Two rails under a filing cabinet's floor, front and rear, each take a pair of M8 levelling feet; 40,000 a year. Take the feet's axes as datum, at ±345 mm from the middle. The floor is 1 mm sheet with 12 mm holes for the feet's studs and its underside 31 mm above ground, and its outer wall's inner face lies 16.2 mm outward of the axes. At the front, the cabinet's side edges block the corners beyond ±363.5, up to 14.1 mm inward of the axes; further in there is 783 mm between the floor's side walls. Each foot has a pad 25 mm across and 6 mm high and a stud that ends 36 mm above ground. Its weld nut is 6.5 high, with a 10.5 mm collar. The cabinet must rise at least 10 mm on its feet. If a full cabinet rocks forward, one foot takes 1,600 N.

The stud's length decides the shape. A nut right under the floor would have its top at 31 mm, and the 36 mm stud would leave only 5 mm to rise. The rail therefore drops 16 mm below the floor and holds the nut between 8.5 and 15 mm above ground. That gives 21 mm of rise with the nut still full of thread, and keeps the nut 2.5 mm above the pad.

In section a brim laps the underside of the floor, a web goes down to a flat crown with the nut holes, and a leg runs on down against the floor's outer wall. The foot's push thus goes into the floor on one side and into its wall on the other. Bending of the crown round the nut at 1,600 N is to be tested.

The rail is 781 mm long, with its outer corners notched back to 723 to pass the side edges. It is S235, 2 mm thick, blanked, pierced and folded three times. The nuts are projection welded to the bare crown, and brim and leg are spot welded to the floor and its wall; the powder coat comes after, with the cabinet's case.

CAD program (OpenSCAD, mm):

```openscad
/* Foot rail, as it lies at the front: x from the cabinet's middle, y inward from the feet's axes,
   z up from the floor's underside, which is 31 mm above ground. */

$fn = 96;

WIDTH = 787;
DEPTH = 590;
EDGE_W = 20;
T = 0.8;
FACE_T = 1;
FRAME_T = 1.5;
BASE_T = 1;  // sheet of the floor
RAIL_T = 2;  // sheet of the rail
TAB = 12;
RELIEF = 2;
STOP_W = 10;
DECK_Z = 32;
// foot rails; their width counts from the feet
RAIL_L = 781;
RAIL_W = 24;
RAIL_H = 16;
FOOT_X = 345;
FOOT_INSET = 18;
NUT_HOLE = 10.5;
HALF = WIDTH / 2;
BASE_X = HALF - EDGE_W - STOP_W - RELIEF;
RECESS_D = 20;
BUMPER_H = 8;
FRONT_T = RECESS_D + FACE_T + T;
STOP_Y = FRONT_T + FRAME_T + BUMPER_H;

leg = T + BASE_T - FOOT_INSET;
crown = RAIL_T - RAIL_H;
// bend radii
inside = RAIL_T;
outside = 2 * RAIL_T;

// bend axes, in y and z
tab_bend = [RAIL_W + outside, -outside];
web_bend = [RAIL_W - inside, crown + inside];
leg_bend = [leg + outside, crown - outside];

function arc(c, r, from, to, steps = $fn / 4) =
    [for (i = [0:steps])
        let (a = from + (to - from) * i / steps)
        c + r * [cos(a), sin(a)]];

module profile() {
    polygon(concat(
        [[RAIL_W + RAIL_T + TAB, 0]],
        arc(tab_bend, outside, 90, 180),
        arc(web_bend, inside, 0, -90),
        arc(leg_bend, outside, 90, 180),
        [[leg, -RAIL_H - TAB], [leg + RAIL_T, -RAIL_H - TAB]],
        arc(leg_bend, inside, 180, 90),
        arc(web_bend, outside, -90, 0),
        arc(tab_bend, inside, 180, 90),
        [[RAIL_W + RAIL_T + TAB, -RAIL_T]]
    ));
}

module rail() {
    rotate([90, 0, 90])
        linear_extrude(RAIL_L, center = true)
            profile();
}

module notches() {
    for (x = [-HALF, BASE_X])
        translate([x, STOP_Y + RELIEF - FOOT_INSET - DEPTH, -DECK_Z])
            cube([HALF - BASE_X, DEPTH, DECK_Z]);
}

module nut_holes() {
    for (x = [-FOOT_X, FOOT_X])
        translate([x, 0, -DECK_Z])
            cylinder(d = NUT_HOLE, h = DECK_Z);
}

difference() {
    rail();

    // end notches
    notches();

    // weld nut holes
    nut_holes();
}
```
